This is the rear half of a hollow, split riser that carries a gripper's sensor and one of its sensing heads. x counts rearward from the seam, z up from the cylinder's axis.

1. Body pocket: 13.2 mm wide, 26.5 mm long, upright corners of 3 mm radius, floor at z 15 with a channel 10.6 mm wide along its middle, rear wall at x 10. This half goes in first, alone.
2. Behind that wall the body has a collar, flat on top at z 31 from x 10 to 21.5. Beneath it an opening 10.6 mm wide reaches up to z 22.3. Parts beyond leave room to x 23.5 and z 20.3.
3. Sensing head: 8 x 8 x 2.8 mm, centred at x 18, range 2 mm, over a steel target topped at z 14.7.
4. A 7 mm sleeve for the sensor's screw stands on the collar at x 13.7.
5. A cap rests at z 44.5. Two 1.5 mm leads run inside.
6. The other half is 13 mm wide at the seam.

The head has to sit under the collar while the sensor's weight rests on top of it. The half therefore has three steps: a foot 9.8 mm long in the pocket, an overhang to 18.5 mm on the collar, and a heel to 23 mm underneath.

The heel is why the riser is split. This half is lowered at the front of the pocket and slid back until the heel hooks under the collar. A one-piece riser would fill the pocket and couldn't make that move.

It is moulded in PA6, which the head doesn't sense. All walls taper 0.6° from the seam, so the mould opens along x, and one side pin forms the 7.2 mm hole for the sleeve. The heel is 10.4 mm wide and 5 mm high. Its 0.6 mm floor holds the head 1.15 mm above the target, with a catch behind it that springs with the floor.

The part in build123d (millimetres):

```python
"""Riser rear."""

"""Its overhang lies on the body's collar; its heel reaches under it and holds the head that senses "closed".
The part's x counts from the seam; POCKET_X1, SEAM_X and SENSOR_X count from the body's front, 48.5 ahead of it."""

from build123d import *

EDGE = 0.4
POCKET_X1 = 58.5
POCKET_Z = 15
COLLAR_FLAT_Z = 31
SEAM_X, RISER_W, RISER_TOP, RISER_WALL, RISER_R, DRAFT = 48.5, 13, 44.5, 1.6, 3.2, 0.6
TOWER_L = POCKET_X1 - SEAM_X - 0.2
OVERHANG_L = 18.5
HEEL_W, HEEL_H, HEEL_L, HEEL_WALL, RISER_FLOOR = 10.4, 5, 23, 0.9, 0.6
HEAD_W = 8
HEAD_PLAY = 0.1
HEAD_Z = POCKET_Z + RISER_FLOOR + 0.25  # on the drafted floor, 1.15 over the steel target
CATCH_W, CATCH_L, CATCH_H = 3, 3, 0.6  # on the springy floor, snaps up behind a head
SLEEVE_D = 7
RISER_HOLE_D = SLEEVE_D + 0.2
SENSOR_X = 62.2


def across(x):
    """The plane square to the cylinder's axis at x: its coordinates are y and z."""
    return Plane.YZ.offset(x)


def half_section(points, plane=Plane.XY):
    with BuildSketch(plane) as section:
        with BuildLine():
            Polyline(*points, close=True)
        make_face()
    return section.sketch


def drafted(length, width, z0, z1, radius=0.0):
    """A block from the riser's seam along x, narrowing by the mould's draft, with its far upright corners rounded."""
    with BuildPart(mode=Mode.PRIVATE) as block:
        with BuildSketch(Plane.YZ), Locations((0, (z0 + z1) / 2)):
            Rectangle(width, z1 - z0)
        extrude(amount=length, taper=DRAFT)
        if radius:
            fillet(faces().sort_by(Axis.X)[-1].edges().filter_by(Axis.Z), radius)
    return block.part


def riser_foot(length):
    """The part of a half that stands in the body's pocket, with a lead-in along its underside."""
    with BuildPart() as foot:
        add(drafted(length, RISER_W, POCKET_Z, RISER_TOP, RISER_R))
        chamfer(faces().sort_by(Axis.Z)[0].edges().sort_by(Axis.X)[1:], EDGE)
    return foot.part


def catch_x(length):
    return length - HEEL_WALL - HEAD_W - 2 * HEAD_PLAY


def head_tunnel(length):
    """Room for a sensing head at the end of a half that is so long, less the catch on its floor."""
    floor, x, top = POCKET_Z + RISER_FLOOR, catch_x(length), HEAD_Z + CATCH_H
    with BuildPart() as tunnel:
        add(drafted(length - HEEL_WALL, HEEL_W - 2 * HEEL_WALL, floor, POCKET_Z + HEEL_H - HEEL_WALL, 0.9))
        extrude(half_section([(x, floor), (x, top), (x - 0.5, top), (x - CATCH_L, floor)], Plane.XZ), CATCH_W / 2, both=True, mode=Mode.SUBTRACT)
    return tunnel.part


def catch_window(length):
    """From the catch out through floor and end wall: the mould forms the catch through it, and a pin pushes a spent head out."""
    with BuildPart() as window:
        with BuildSketch(across(catch_x(length))), Locations((0, HEAD_Z + CATCH_H)):
            Rectangle(CATCH_W, HEEL_H, align=(Align.CENTER, Align.MAX))
        extrude(amount=length - catch_x(length), taper=-DRAFT)
    return window.part


def riser_rear_room():
    floor, width = POCKET_Z + RISER_FLOOR, RISER_W - 2 * RISER_WALL
    with BuildPart() as room:
        add(drafted(TOWER_L - RISER_WALL, width, floor, RISER_TOP + 1, RISER_R - RISER_WALL))
        add(drafted(OVERHANG_L - RISER_WALL, width, COLLAR_FLAT_Z + RISER_WALL, RISER_TOP + 1, RISER_R - RISER_WALL))
        add(head_tunnel(HEEL_L))
    return room.part


def riser_rear_form():
    with BuildPart() as form:
        add(riser_foot(TOWER_L))
        add(drafted(OVERHANG_L, RISER_W, COLLAR_FLAT_Z, RISER_TOP, RISER_R))
        add(drafted(HEEL_L, HEEL_W, POCKET_Z, POCKET_Z + HEEL_H))
        add(catch_window(HEEL_L), mode=Mode.SUBTRACT)
    return form.part


def sleeve_way():
    """Through the rear half's overhang, widening upward by the draft of the mould's pin."""
    with BuildPart() as way:
        with BuildSketch(Plane.XY.offset(COLLAR_FLAT_Z)), Locations((SENSOR_X - SEAM_X, 0)):
            Circle(RISER_HOLE_D / 2)
        extrude(amount=RISER_TOP, taper=-DRAFT)
    return way.part


with BuildPart() as riser:
    add(riser_rear_form())
    add(riser_rear_room(), mode=Mode.SUBTRACT)
    add(sleeve_way(), mode=Mode.SUBTRACT)

result = riser.part
```
